- Lower skin of a drone's detachable right outer wing.
- Datum: trailing edge at the root; x forward, span outward.
- Panel: span 1040, NACA 4414, chord 345 at the root and 190 at the tip, where the trailing edge lies at x 112.
- It meets the upper skin on the chord plane, and is bonded to ribs and to spanwise wooden sticks up to 30 apart.
- Aileron from span 407 to the tip, swinging ±20°. Hinge line from x 112 at span 405 to x 158 at the tip; its round nose has a radius of 10.6, falling to 7.3.
- Flush servo cover, 76.5 x 40.5 with 3 mm corners: 41.5 to 118 ahead of the hinge, from 35 inboard to 5.5 outboard of span 490.
- Air load 800 Pa; sun to 55 °C; the frame is glued at 35 °C.
- Knocks in transport.
- 100 a year.

Heat, more than air load, sizes this skin. Polycarbonate takes the knocks, but glued to wood it can't grow freely: 20 K x 65e-6 x 2,300 MPa gives 3 MPa of compression. A flat bay 30 wide and 0.8 thick buckles at about 5.9 MPa, so 0.8 stays smooth.

The sheet is vacuum-formed over a male tool. The tool then sets the inner face, which is the one that gets bonded. The openings are routed afterwards.

The aileron's cut-out stops 4 ahead of the hinge line. The skin so covers the aileron's round nose by 6.6 at the inner end and 3.3 at the tip, and shrouds the gap while the surface swings. The cut-out's inner corner has a 2.5 radius, so no crack starts there.

The servo's opening follows its cover with 0.4 all round. The skin ends 0.085 below the chord plane, half of the glue line to the upper skin.

The part in CadQuery (millimetres):

```python
"""Wing skin lower right."""

import math
import cadquery as cq

SEAM = 0.085  # half of the epoxy line between two skins
SKIN = 0.8
ROOT_CHORD, TIP_CHORD, TIP_SWEEP = 345, 190, 112
WING_FOIL = (0.14, 0.04)  # thickness and camber of NACA 4414
EDGE_HALF, EDGE_BREAK = 1.3, 0.7  # blunt trailing edge of two drawn skins
PANEL_SPAN = 1040
AILERON_FROM = 405
AILERON_CHORD = 0.24
AILERON_HORN = 490
SHROUD = 4  # the skins end this far ahead of a hinge line
BAY_X = (52.5, 107)
BAY_Z = (-35, 5.5)
COVER_LAP = 11
COVER_GAP = 0.4
COVER_R = 3
FAR = 4000


def wing_at(span):
    """Trailing edge, chord and aerofoil at a station of the outer wing."""
    part = span / PANEL_SPAN
    return TIP_SWEEP * part, ROOT_CHORD + (TIP_CHORD - ROOT_CHORD) * part, WING_FOIL


def foil_point(station, v, inset=0):
    """A point of a NACA four-digit section: v runs from -1 (trailing edge, below) through 0 (nose) to 1."""
    edge, chord, (thick, camber) = station

    def point(v):
        s = v * v
        half = 5 * thick * chord * (0.2969 * abs(v) - 0.126 * s - 0.3516 * s**2 + 0.2843 * s**3 - 0.1036 * s**4) + EDGE_HALF * s
        mean = camber * chord * ((0.8 * s - s * s) / 0.16 if s < 0.4 else (0.2 + 0.8 * s - s * s) / 0.36)
        return cq.Vector(edge + chord * (1 - s), mean + math.copysign(half, v))

    way = (point(v + 1e-4) - point(v - 1e-4)).normalized()
    place = point(v) + cq.Vector(-way.y, way.x) * inset
    return place.x, place.y


def foil_steps(station, back):
    end = math.sqrt(1 - back / station[1])
    return [end * k / 16 for k in range(-16, 17)]


def foil(y, inset=0, back=EDGE_BREAK):
    """The section, or what lies inset inside it, ending back ahead of the trailing edge."""
    station = wing_at(y)
    points = [foil_point(station, v, inset) for v in foil_steps(station, back)]
    lip = EDGE_HALF - EDGE_BREAK
    section = cq.Workplane("XZ", origin=(0, y, 0)).spline(points, parameters=list(range(len(points))))
    if not inset:
        section = section.lineTo(station[0], lip).lineTo(station[0], -lip)
    return section.close().val()


def foil_solid(y0, y1, inset=0):
    return cq.Workplane(obj=cq.Solid.makeLoft([foil(y, inset) for y in (y0, y1)], True))


def lower_skin(y0, y1):
    below = cq.Workplane("XY", origin=(0, 0, -SEAM)).rect(2 * FAR, 2 * FAR).extrude(-FAR)
    return foil_solid(y0, y1).cut(foil_solid(y0 - 1, y1 + 1, SKIN)).intersect(below)


def aileron_hinge(span):
    edge, chord, _ = wing_at(span)
    return edge + AILERON_CHORD * chord


def aileron_cutout():
    """What is trimmed off both skins for the aileron."""
    edge = [(aileron_hinge(span) + SHROUD, span) for span in (AILERON_FROM, PANEL_SPAN + 10)]
    return (
        cq.Workplane("XY", origin=(0, 0, -50))
        .polyline([(0, AILERON_FROM), *edge, (0, PANEL_SPAN + 10)])
        .close()
        .extrude(100)
        .edges(cq.selectors.NearestToPointSelector((*edge[0], 0)))
        .fillet(2.5)
    )


COVER_X = (BAY_X[0] - COVER_LAP, BAY_X[1] + COVER_LAP)


def cover_outline(grow=0):
    """Seen from above: x forward, y outward along the hinge."""
    return (
        cq.Workplane("XY")
        .box(COVER_X[1] - COVER_X[0] + 2 * grow, BAY_Z[1] - BAY_Z[0] + 2 * grow, 100)
        .edges("|Z")
        .fillet(COVER_R + grow)
        .translate((sum(COVER_X) / 2, sum(BAY_Z) / 2, 0))
    )


def servo_opening(span):
    """What a servo's cover takes of the lower skin."""
    sweep = math.degrees(math.atan(aileron_hinge(span + 1) - aileron_hinge(span)))
    return (
        cover_outline(COVER_GAP)
        .rotate((0, 0, 0), (0, 0, 1), -sweep)
        .translate((aileron_hinge(span), span, 0))
    )


piece = (
    lower_skin(2 * SEAM, PANEL_SPAN - 2 * SEAM)
    .cut(aileron_cutout())
    .cut(servo_opening(AILERON_HORN))
)

result = piece.mirror("XZ")
```
